Sixteen 0.8 mm motor leads leave a fan tray through two windows in its 1 mm rear sheet and must reach a circuit board on the left without chafing or straying into the fans. From the middle of the sheet's outer face, the windows are 5.6 x 9.5 mm with 1.5 mm corners, centred 9.35 mm above and below. Eight leads come through each, already fitted with a plug of 4.2 x 8.7 mm. The board's connectors begin 25 mm to the left. Four 2.9 mm screws pass at (±4.2, ±16) mm and can clamp the part. Finger-guard slots for the air begin 3.9 mm either side of the middle and should stay as open as possible. The air is at 60 °C, V-0 is required, and 60,000 are made a year.

The sharp edges are in the windows, so the part lines them: a collar goes 1 mm into each, with 0.1 mm of play. That leaves openings of 3.8 x 7.7 mm, too small for the fitted plugs. A 0.6 mm slit therefore runs from each opening to the part's end, and each lead is pressed through sideways on its soft insulation and stays in. Through a 1.2 mm slit the leads would slip in freely, but also slip back: it would leave 1.2 mm of the sheet's sharp edge bare at each window's outer end, and a 0.8 mm lead fits in.

A trough 3.7 mm wide and deep joins both openings and turns left. Sixteen leads, laid four by four, measure about 3.4 mm. The upright part stays inside the 3.9 mm limit; the branch ends 15.5 mm out and covers some 40 mm² of slots, which I accept to hold the leads off the guard.

Four keepers reach across the trough and leave 1 mm, enough to press in one lead at a time.

PBT-GF30 V0 with 1 mm walls stands the heat and the screws' clamping. A window under each keeper lets a two-plate mould form it without a slide. The two at the openings reach 0.1 mm further out than the collar's inner face, and a collar left whole would trap the core. They are therefore carried on through the collar's 1 mm, which leaves its wall 0.7 mm thick there.

The part in CadQuery (millimetres):

```python
"""Wire guide. Lies under the four screws and lines the rear sheet's windows.
Origin in the middle of the sheet's outer face; seen from the tray's front, x points right, y up, and z toward the viewer, into the sheet."""

import cadquery as cq

DRAFT = 0.6
FAN = 40
FAN_PITCH = 40.4
HOLE_PITCH = 32
FAN_X = (-FAN_PITCH / 2, FAN_PITCH / 2)
CORNERS = [(x + a * HOLE_PITCH / 2, b * HOLE_PITCH / 2) for x in FAN_X for a in (-1, 1) for b in (1, -1)]
INNER = [c for c in CORNERS if abs(c[0]) < FAN / 2]
CLEAR_D = 3.4
BOSS_R = 3
BRACKET_T = 1
LEAD_WINDOW = (5.6, 9.5)
LEAD_WINDOW_R = 1.5
LEAD_WINDOW_Z = 9.35
GUIDE_T, TROUGH, TROUGH_END, GUIDE_SLIT, KEEPER_W = 1, 3.7, -15, 0.6, 2  # the slit is narrower than a lead
KEEPERS = [(0, -7.8, 0), (0, 7.8, 180), (-6.5, 0, 90), (-12, 0, 270)]  # x, y, angle


def spanning(x0, x1, y0, y1):
    return [(x0, y0), (x1, y0), (x1, y1), (x0, y1)]


def lead_windows(inset, bottom, height):
    width, length = (size - 2 * inset for size in LEAD_WINDOW)
    return (
        cq.Workplane("XY", origin=(0, 0, bottom))
        .rarray(1, 2 * LEAD_WINDOW_Z, 1, 2)
        .rect(width, length)
        .extrude(height)
        .edges("|Z")
        .fillet(LEAD_WINDOW_R - inset)
    )


def keepers(length, width, back, top, height, taper=0):
    """The fingers that keep the leads in the trough, each from one wall."""
    finger = (
        cq.Workplane("XY")
        .center((length - back - TROUGH) / 2, 0)
        .rect(length + back, width)
        .extrude(-height, taper=taper)
    )
    return [finger.rotate((0, 0, 0), (0, 0, 1), angle).translate((x, z, top)) for x, z, angle in KEEPERS]


def under_keepers():
    """A window under each keeper, on through the collar where there is one, spares a slide."""
    return keepers(TROUGH - 0.8, KEEPER_W + 0.2, 0.15, BRACKET_T, BRACKET_T + GUIDE_T + TROUGH, DRAFT)


def wall(x0, x1, y0, y1):
    return (
        cq.Workplane("XY", origin=(0, 0, -GUIDE_T))
        .polyline(spanning(x0, x1, y0, y1))
        .close()
        .extrude(-TROUGH - GUIDE_T, taper=DRAFT)
    )


side, reach, top = TROUGH / 2 + GUIDE_T, LEAD_WINDOW_Z + LEAD_WINDOW[1] / 2 - 1.6, -GUIDE_T - TROUGH

corner = wall(-side, -TROUGH / 2, TROUGH / 2, reach).union(wall(TROUGH_END, -TROUGH / 2, TROUGH / 2, side))

slits = (
    cq.Workplane("XY", origin=(0, 0, BRACKET_T))
    .rarray(1, HOLE_PITCH, 1, 2)
    .rect(GUIDE_SLIT, HOLE_PITCH / 3)
    .extrude(-BRACKET_T - GUIDE_T)
)
holes = (
    cq.Workplane("XY", origin=(0, 0, BRACKET_T))
    .pushPoints(INNER)
    .circle(CLEAR_D / 2 - 0.1)
    .extrude(-BRACKET_T - GUIDE_T)
)

guide = (
    cq.Workplane("XY")
    .rect(2 * side + 1.6, HOLE_PITCH)
    .extrude(-GUIDE_T)
    .polyline(spanning(TROUGH_END - 0.5, 0, -side - 0.1, side + 0.1))
    .close()
    .extrude(-GUIDE_T)
    .rarray(1, HOLE_PITCH, 1, 2)
    .slot2D(FAN_PITCH - HOLE_PITCH + 2 * BOSS_R + 0.4, 2 * BOSS_R + 0.4)
    .extrude(-GUIDE_T)
    .union(lead_windows(0.1, 0, BRACKET_T))
    .cut(lead_windows(0.9, -GUIDE_T, BRACKET_T + GUIDE_T))
    .cut(slits)
    .cut(holes)
    .union(wall(TROUGH / 2, side, -reach, reach))
    .union(corner)
    .union(corner.mirror("XZ"))
)
for window in under_keepers():
    guide = guide.cut(window)
for finger in keepers(TROUGH - 1, KEEPER_W, GUIDE_T / 2, top, GUIDE_T):
    guide = guide.union(finger)

result = guide
```
